- Anchors the outer end of a toy's flat spiral mainspring inside its motor.
- Datum: inner face of the motor frame; heights from there.
- Frame: 0.5 thick, hole 2.0. The opposite plate, also 0.5 thick with a 2.0 hole, has its inner face at 17 and is fitted last.
- The spring ends in a loop of 2.0 bore. Its strip lies from 10.1 to 16.6 and must not slide toward the frame, where the wheels turn. The loop must swivel as the coils tighten.
- Pull of the loop: up to 6 N, sideways.
- The pivots of two thin shafts end at 18.9 and 19.9. The plate should find this part before them.
- A wheel of 12.2 radius turns 15.2 away.
- Greased, indoors; 2,000 a year.

The spring's loop turns on the post at every winding, so I want a smooth round surface that runs well against steel. Brass C260, turned from bar, gives that and also rivets easily.

The lower part is 3 mm thick and ends in a shoulder at 9.85 mm, 0.25 mm short of the spring's strip. It keeps the loop away from the wheels and leaves 1.4 mm to the nearest one. Above it a 1.95 mm post carries the loop.

A stud below goes through the frame and is riveted over. The post's other end sits in the opposite plate, so it is held at both ends. Bending is 6 × 13.35 × 3.9 / 17.25 ≈ 18 N mm, or 25 MPa in the post.

The post runs on to 20.85 mm and has a 0.5 mm chamfer, so it leads the plate onto the thin pivots.

CAD program (CadQuery, mm):

```python
"""Pillar."""

import cadquery as cq

STEEL = 0.5
FRAME_GAP = 17
END_SHAKE = 0.15  # at each plate
FRAME_SHOULDER = FRAME_GAP / 2 - END_SHAKE
RIVET_H = 0.3
PIVOT_CONE = 0.5
SPRING_W = 6.5
SPRING_PLAY = 0.25
PILLAR_D, POST_L = 3, 11  # the spring's loop swivels on the pillar's post, which also leads the plate on
STUD_HOLE_D, STUD_D, STUD_HEAD_D = 2, 1.95, 2.8  # the hole in frame and plate, the stud and post, and the riveted head
CORE_FROM = FRAME_SHOULDER - SPRING_W - 2 * SPRING_PLAY


def stepped(steps):
    """A turned piece of steps (diameter, from, to)."""
    bar = cq.Workplane("XY")
    for d, low, high in steps:
        bar = bar.union(cq.Workplane("XY", origin=(0, 0, low)).circle(d / 2).extrude(high - low))
    return bar


def stud(through, riveted):
    """The steps of a stud under z = 0 that is riveted through a sheet."""
    if riveted:
        return [(STUD_HEAD_D, -through - RIVET_H, -through), (STUD_HOLE_D, -through, 0)]
    return [(STUD_D, -(through * STUD_HOLE_D**2 + RIVET_H * STUD_HEAD_D**2) / STUD_D**2, 0)]


PILLAR_L = FRAME_GAP / 2 + CORE_FROM  # its shoulder lies SPRING_PLAY short of the spring's strip


def pillar_steps(riveted):
    return stud(STEEL, riveted) + [(PILLAR_D, 0, PILLAR_L), (STUD_D, PILLAR_L, PILLAR_L + POST_L)]


riveted = True

pillar = stepped(pillar_steps(riveted)).faces(">Z").edges().chamfer(PIVOT_CONE)

result = pillar
```
